Carries two servo motors at the joint between a robot's forearm and wrist.

Datum: midpoint between the motor axes.
- Motors at (0, ±28) mm: 55 mm square, pilot 40 × 2.5 mm, four M4 screws on 63 mm. Each turns a 27 mm mitre gear that passes through the part.
- Measured from the gears' cross axis: wrist face at 27 mm, forearm face at 33, motor flanges at 39.
- The forearm's mouth is 92 by 118 mm, centred at (14, 0), corners 8.5; the joint face round it is 140 by 136.
- Four M6 screws clamp wrist to forearm at (−42, ±30) and (73, ±19).
- The wrist has M5 threads at (0, 0) and (46, ±43), and 4 mm pins at (57, ±43).
- Joint moment 150 Nm; motor peak 4.8 Nm.
- IP65, grease on the wrist side; 40 a year.

The three faces ask for a stepped plate: a 6 mm flange clamped between wrist and forearm, and a 6 mm spigot in the forearm's mouth that carries the motors. The flange is only squeezed by the joint screws, so 6061 will do, milled from both sides.

The spigot is 0.2 mm smaller than the mouth. Round it, in the flange, runs a groove 3 by 1.5 mm for a 2 mm O-ring. It passes inside all four joint screws, but their threads break through into the forearm, so these screws are set with thread locker, which seals them. The wrist face and the motor flanges have no ring. They are bedded in flange sealant, which keeps water out and grease in.

Each motor has a 40 mm recess 3 mm deep and a 28 mm bore for its gear. The M4 threads are blind, which keeps grease out of them. The M5 heads are sunk 5.5 mm, because the motor flanges cover the middle one.

One pin gets a round hole. The other gets a slot 4 by 5 mm that points at the first, so a small error in their distance can't jam the plate.

The part in FreeCAD (millimetres):

```python
"""Wrist motor plate. Carries both wrist motors. Its flange lies between wrist and forearm, and its spigot in the forearm's mouth.

The midpoint between the motor axes lies at x = -66, y = 0, and the gears' cross axis at z = -58. The wrist face looks up, at z = -85.
"""

import math
import FreeCAD as App
import Part
from FreeCAD import Vector

LEAD_IN = 0.5
WIDE_PLAY = 0.1
PLATE_SLOT = dict(width=4, length=5, depth=5)  # in the wrist's motor plate, for its second pin: it points at the first
O_RING = dict(groove=(3, 1.5), out=3)  # groove: width and depth; out: from the spigot's edge
FOREARM_END = (140, 136)
WRIST_FACE = -91
WRIST_MIDDLE = -52
WRIST_SCREWS = [(x, y * way) for x, y in ((-108, 30), (7, 19)) for way in (1, -1)]
WRIST_MOTOR_AT = (-66, 28)
MOTOR_PLATE = (92, 118)
MOTOR_PLATE_T = 12
WRIST_MOTOR = dict(pilot=40, pcd=63, screw=(4, 12))
DRILL_POINT = 118
PITCH = {3: 0.5, 4: 0.7, 5: 0.8, 6: 1, 8: 1.25, 10: 1.5, 12: 1.75, 16: 2, 20: 2.5}
CLEARANCE = {3: 3.4, 4: 4.5, 5: 5.5, 6: 6.6, 8: 9, 10: 11, 12: 13.5, 16: 17.5}


def polar(radius, angle):
    return radius * math.cos(math.radians(angle)), radius * math.sin(math.radians(angle))


def bolt_circle(d, count, start=0):
    return [polar(d / 2, start + 360 * k / count) for k in range(count)]


def oblong(width, height, radius, z, thickness):
    """A block with rounded corners round the wrist's middle, from z upwards."""
    block = Part.makeBox(width, height, thickness, Vector(WRIST_MIDDLE - width / 2, -height / 2, z))
    corners = [e for e in block.Edges if e.BoundBox.ZLength > thickness / 2]
    return block.makeFillet(radius, corners)


def bores(spots, d, depth, z, way=1):
    """Cylinders from height z, up or down."""
    return [Part.makeCylinder(d / 2, depth, Vector(x, y, z), Vector(0, 0, way)) for x, y in spots]


def points(spots, d, z, way=1):
    """The drill's points, from height z, up or down."""
    length = d / 2 / math.tan(math.radians(DRILL_POINT / 2))
    return [Part.makeCone(d / 2, 0, length, Vector(x, y, z), Vector(0, 0, way)) for x, y in spots]


def motor_screws(motor, centre=(0, 0)):
    return [(centre[0] + u, centre[1] + v) for u, v in bolt_circle(motor["pcd"], 4, 45)]


WRIST_MOTOR_SPOTS = [(WRIST_MOTOR_AT[0], way * WRIST_MOTOR_AT[1]) for way in (1, -1)]
WRIST_BACK_Z = WRIST_FACE + MOTOR_PLATE_T / 2
MOTOR_PLATE_BACK = WRIST_BACK_Z - MOTOR_PLATE_T
MOTOR_PLATE_SCREWS, MOTOR_PLATE_DOWELS = [(WRIST_MOTOR_AT[0], 0), (-20, 43), (-20, -43)], [(-9, 43), (-9, -43)]
MITRE_ROOM_D = 28
MOTOR_PLATE_SEAT = MOTOR_PLATE_BACK + 5.5


def spigot_block(out, z, thickness):
    """The outline of the forearm's mouth, grown by so much, as a block."""
    return oblong(MOTOR_PLATE[0] + 2 * out, MOTOR_PLATE[1] + 2 * out, 8.5 + out, z, thickness)


def motor_plate_slot():
    x, y = MOTOR_PLATE_DOWELS[1]
    r = PLATE_SLOT["width"] / 2
    half = PLATE_SLOT["length"] / 2 - r
    z = WRIST_BACK_Z - PLATE_SLOT["depth"]
    a, b = Vector(x + r, y - half, z), Vector(x + r, y + half, z)
    c, d = Vector(x - r, y + half, z), Vector(x - r, y - half, z)
    wire = Part.Wire([
        Part.LineSegment(a, b).toShape(),
        Part.Arc(b, Vector(x, y + half + r, z), c).toShape(),
        Part.LineSegment(c, d).toShape(),
        Part.Arc(d, Vector(x, y - half - r, z), a).toShape(),
    ])
    return Part.Face(wire).extrude(Vector(0, 0, PLATE_SLOT["depth"]))


width, depth = O_RING["groove"]
flange = oblong(*FOREARM_END, 5, WRIST_FACE, MOTOR_PLATE_T / 2)
spigot = spigot_block(-WIDE_PLAY, MOTOR_PLATE_BACK, MOTOR_PLATE_T / 2)
plate = flange.fuse(spigot).removeSplitter()
groove = spigot_block(O_RING["out"] + width / 2, WRIST_FACE, depth).cut(spigot_block(O_RING["out"] - width / 2, WRIST_FACE, depth))
plate = plate.cut(groove)

# Motor pilots with their lead-in, and room for the mitre gears
pilot = WRIST_MOTOR["pilot"]
plate = plate.cut([Part.makeCone(pilot / 2 + LEAD_IN, pilot / 2, LEAD_IN, Vector(x, y, MOTOR_PLATE_BACK)) for x, y in WRIST_MOTOR_SPOTS])
plate = plate.cut(bores(WRIST_MOTOR_SPOTS, pilot, 3, MOTOR_PLATE_BACK))
plate = plate.cut(bores(WRIST_MOTOR_SPOTS, MITRE_ROOM_D, MOTOR_PLATE_T - 3, MOTOR_PLATE_BACK + 3))

# Tapped holes for the motors
thread = WRIST_MOTOR["screw"][0]
tap_drill = round(thread - PITCH[thread] + 0.01, 1)
tap_depth = 8 + 2 * PITCH[thread]
motor_taps = [at for centre in WRIST_MOTOR_SPOTS for at in motor_screws(WRIST_MOTOR, centre)]
plate = plate.cut(bores(motor_taps, thread, 8, MOTOR_PLATE_BACK))
plate = plate.cut(bores(motor_taps, tap_drill, tap_depth, MOTOR_PLATE_BACK))
plate = plate.cut(points(motor_taps, tap_drill, MOTOR_PLATE_BACK + tap_depth))

# The plate's own screws, with sunk seats
plate = plate.cut(bores(MOTOR_PLATE_SCREWS, 10, 5.5, MOTOR_PLATE_BACK))
plate = plate.cut(bores(MOTOR_PLATE_SCREWS, CLEARANCE[5], MOTOR_PLATE_T - 5.5, MOTOR_PLATE_SEAT))

# Dowel hole, wrist screws and slot, from the wrist face
plate = plate.cut(bores(MOTOR_PLATE_DOWELS[:1], PLATE_SLOT["width"], PLATE_SLOT["depth"], WRIST_BACK_Z, -1))
plate = plate.cut(points(MOTOR_PLATE_DOWELS[:1], PLATE_SLOT["width"], WRIST_BACK_Z - PLATE_SLOT["depth"], -1))
plate = plate.cut(bores(WRIST_SCREWS, CLEARANCE[6], MOTOR_PLATE_T / 2, WRIST_BACK_Z, -1))
plate = plate.cut(motor_plate_slot())

result = plate
Part.show(result)
```
